Please design the outer cover for the coupling gap of our small arm joints. The gap is a slot 4.7 mm wide round a 75 mm barrel. In it already lies a slit plastic band, 72.6 mm outside, on which your piece sits.

At three of the arm's four gaps, one wall of the slot turns against the other at up to 180°/s, through a full turn each way. The cover keeps wipe-down liquid and dust out of the slot and holds the slit band closed. A fitter must be able to move it aside onto the barrel to reach the screws beneath, and put it back without tools or glue. It should finish about level with the barrel. Each arm has four such gaps, so we need 240 a year.

It has to grip, seal and still slip aside, which calls for an endless band of rubber. NBR is pressed in a simple two-plate mould, since the section is a plain rectangle.

The width is 4.6 ± 0.1 mm. A ring drawn at the slot's full 4.7 mm has no play at the three gaps where a wall turns: moulded only 0.1 mm over, it is pinched there, drags on the joint and wears. At 4.6 ± 0.1 mm the widest ring just fills the slot, and the narrowest leaves 0.2 mm. A smear of silicone grease on the ring's two sides keeps liquid out of the play that is left. The bore is moulded at 72.0 mm, 0.8% under the band it sits on, so it holds itself and keeps the slit band shut. The outside is moulded at 75 mm, which leaves a wall of 1.5 mm. Once stretched on, it stands about 0.3 mm proud of the barrel. Rolling it aside onto the 75 mm barrel stretches it by 4%, which fingers can do. There is no joint in the ring that could open or let liquid in.

The part in build123d (millimetres):

```python
"""Small flat ring."""

import math
from build123d import *

def Sizes(**sizes):
    """A named set of sizes."""
    return type("Sizes", (), sizes)


UPPER_ARM = 425
FOREARM = 392.25
WRIST_OFFSET = 109.15
WRIST_DROP = 94.65
BASE_ANGLE, SHOULDER_ANGLE, ELBOW_ANGLE, WRIST_1_ANGLE, WRIST_2_ANGLE, WRIST_3_ANGLE = 35.5, -65.5, -95, 128, 155, 0
LARGE = Sizes(
    r=58, nose=9, axis_z=67.5, branch=68.35, neck=53, blend=6, rim_z=100, top=128, crown=14, cap_wall=2.5,
    screw=4, screws=10, screw_r=50, screw_length=10, twist=11, key_d=8.6, disc=3.5, pilot_r=45, hub_z=3.5,
    gear_z=10, gear_r=55, spline_r=42.5, cup_r=31, race_z=19, web_z=36, gear_screws=12, gear_screw_r=51, gear_screw_length=25,
    output_screws=12, output_screw_r=38, output_screw_length=16, cam_width=10,
    bearing=(25, 37, 7), inner_ring=28.8, shaft_bore=19, tube=(17, 14), tube_stock=18, stator_r=47, gap_r=28, stack=(50, 66), coil=4.5,
    plate_z=72, room_r=54.2, post_r=49.5, upper_post=12, star_r=31, star_teeth=6, code_r=24, magnet_r=13.5, board_r=52.5,
    step_r=55, tube_press=0.05, seal=(22, 28, 4), boss_r=17, tube_bearing=Sizes(bearing=(17, 23, 4), inner_ring=19.4), star_hub=18, spoke=(5.5, 2.5), pin_stem=9,
    disc_spring=(34.6, 22.4, 2.5, 2.7), circlip=(21, 1.2), plug=(16, 22, 10.5), hollow_plug_r=39, branch_plug_r=26, notch_r=41, motor_plug=(12.5, 5.6, 16), motor_pins=(3.5, 1.9), wire=2.2,
    motor_r=42.5, nest_r=22, snap=Sizes(thick=1.2, shaft=24, bore=38.2), preload=150,
    amps=17, rated=87, peak=150)  # 0.127 Nm/A x 17 A x 101 x 72% = 157 Nm
SMALL = Sizes(
    r=37.5, nose=6.5, axis_z=46, branch=WRIST_DROP - 46, neck=33.5, blend=5, rim_z=70.5, top=102, crown=9, cap_wall=2,
    screw=3, screws=8, screw_r=31.5, screw_length=8, twist=13, key_d=6.8, disc=2.5, pilot_r=27.5, hub_z=2.5,
    gear_z=7.5, gear_r=35, spline_r=25, cup_r=18, race_z=13, web_z=26, gear_screws=8, gear_screw_r=32, gear_screw_length=20,
    output_screws=8, output_screw_r=21.5, output_screw_length=10, cam_width=6,
    bearing=(17, 26, 5), inner_ring=19.9, shaft_bore=11.5, tube=(10, 7), tube_stock=10.5, stator_r=27, gap_r=15.5, stack=(37, 49), coil=3.5,
    plate_z=54, room_r=34, post_r=29.5, upper_post=6, star_r=20.5, star_teeth=4, code_r=15, magnet_r=9, board_r=33,
    step_r=35.3, tube_press=0.04, seal=(14, 20, 3), boss_r=13, tube_bearing=Sizes(bearing=(10, 15, 4), inner_ring=11.8), star_hub=12.5, spoke=(3.5, 2), pin_stem=7,
    disc_spring=(23.7, 14.3, 0.8, 0.93), circlip=(13.4, 1), plug=(12.5, 9, 2), hollow_plug_r=25, branch_plug_r=19.5, notch_r=25, motor_plug=(9.9, 5.8, 15), motor_pins=(2.5, 1.2), wire=1.5,
    motor_r=24.5, nest_r=15.5, snap=Sizes(thick=1, shaft=16.2, bore=27), preload=85,
    amps=4.5, rated=11, peak=28)  # 0.10 Nm/A x 4.5 A x 101 x 62% = 28 Nm
BEARING_PRESS = 0.01
RING_STEP = 0.7
MAGNET_HEIGHT = 5
LOWER_POST = 24
BOARD_THICK = 1.6
CAP_SEAT = 2.4
STAR_LIFT = 5
STAR_THICK = 2
PIN_NECK = 2
WEB_LIP = 1
SNAP_PLAY = 0.1
SNAP_LAND = 1.6
RING_STRETCH = 0.008
for j in (LARGE, SMALL):
    j.seat_r = (j.bearing[1] - BEARING_PRESS) / 2
    j.web_top = j.web_z + j.bearing[2] + WEB_LIP
    j.snap.groove = (j.web_z - j.snap.thick, j.web_z + SNAP_PLAY)
    j.nest_z = j.snap.groove[0] - SNAP_LAND
    j.plate_top = j.plate_z + j.bearing[2] + 1
    j.clip_z = j.plate_top + STAR_LIFT + STAR_THICK + j.disc_spring[3]
    j.board_z = j.plate_top + LOWER_POST
    j.board_top = j.board_z + BOARD_THICK
    j.tube_top = j.board_top + 0.5 + MAGNET_HEIGHT
    j.seal_z = j.gear_z - j.seal[2]
    j.seat_z = j.board_top + j.upper_post + CAP_SEAT
    j.pin_r = j.star_r + PIN_NECK / 2 + 0.6
    j.lead_r = j.stator_r - 4.5
    j.notch = j.plug[0] + 2
STEP_BACK = LARGE.branch + WRIST_DROP - WRIST_OFFSET  # coupling face to the forearm's centre line
COUPLING_Z = 892


def broken(points):
    """A closed outline of (r, z) corners; a third number is that corner's chamfer."""
    out = []
    for before, here, after in zip([points[-1], *points], points, [*points[1:], points[0]]):
        for other in (before, after) if len(here) > 2 else (None,):
            step = here[2] / math.dist(here[:2], other[:2]) if other else 0
            out.append(tuple(round(here[i] + step * ((other or here)[i] - here[i]), 4) for i in (0, 1)))
    return out


def half_section(points):
    """The sketch that is revolved about z."""
    return Face(Wire.make_polygon([(r, 0, z) for r, z in broken(points)]))


def branch_face(j):
    """The face of a housing's branch, z outward."""
    return Pos(j.branch, 0, j.axis_z) * Rot(0, 90, 0)


def flat_ring_profile(j):
    """Moulded under its seat's size and stretched on, which swells its outside by as much. It is 0.1 narrower than the slot, so that a turning wall does not pinch it."""
    bore, foot = (j.r - 1.2) * (1 - RING_STRETCH), j.disc - RING_STEP + 0.1
    return [(bore, foot), (j.r, foot), (j.r, j.nose), (bore, j.nose)]


def following(frame, angle):
    """The next wrist housing, whose branch is coupled to this one's output."""
    return frame * Rot(0, 0, angle) * branch_face(SMALL).inverse()


BASE_FACE = Pos(0, 0, COUPLING_Z)
BASE = BASE_FACE * Rot(0, 0, BASE_ANGLE)
SHOULDER = BASE * branch_face(LARGE) * Rot(0, 0, SHOULDER_ANGLE - 90)
ELBOW = SHOULDER * Pos(UPPER_ARM, 0, 0) * Rot(0, 0, 180)
ELBOW_FACE = ELBOW * Rot(0, 0, ELBOW_ANGLE)
WRIST_1 = ELBOW_FACE * Pos(FOREARM, 0, -STEP_BACK) * Rot(0, 180, 0) * Pos(0, 0, -SMALL.axis_z)
WRIST_2 = following(WRIST_1, WRIST_1_ANGLE)
WRIST_3 = following(WRIST_2, WRIST_2_ANGLE)
TOOL_FLANGE = WRIST_3 * Rot(0, 0, WRIST_3_ANGLE)
LARGE.at, SMALL.at = [BASE, SHOULDER, ELBOW], [WRIST_1, WRIST_2, WRIST_3]
LARGE.out, SMALL.out = [BASE_FACE, BASE * branch_face(LARGE), ELBOW_FACE], [WRIST_2 * branch_face(SMALL), WRIST_3 * branch_face(SMALL), TOOL_FLANGE]
TUBE_ENDS = [SHOULDER * branch_face(LARGE), ELBOW * branch_face(LARGE)]
FOREARM_END = WRIST_1 * branch_face(SMALL)
LARGE.ends, SMALL.ends = TUBE_ENDS, [FOREARM_END]
profile = flat_ring_profile(SMALL)

with BuildPart() as part:
    revolve(half_section(profile), Axis.Z)

result = part.part
```
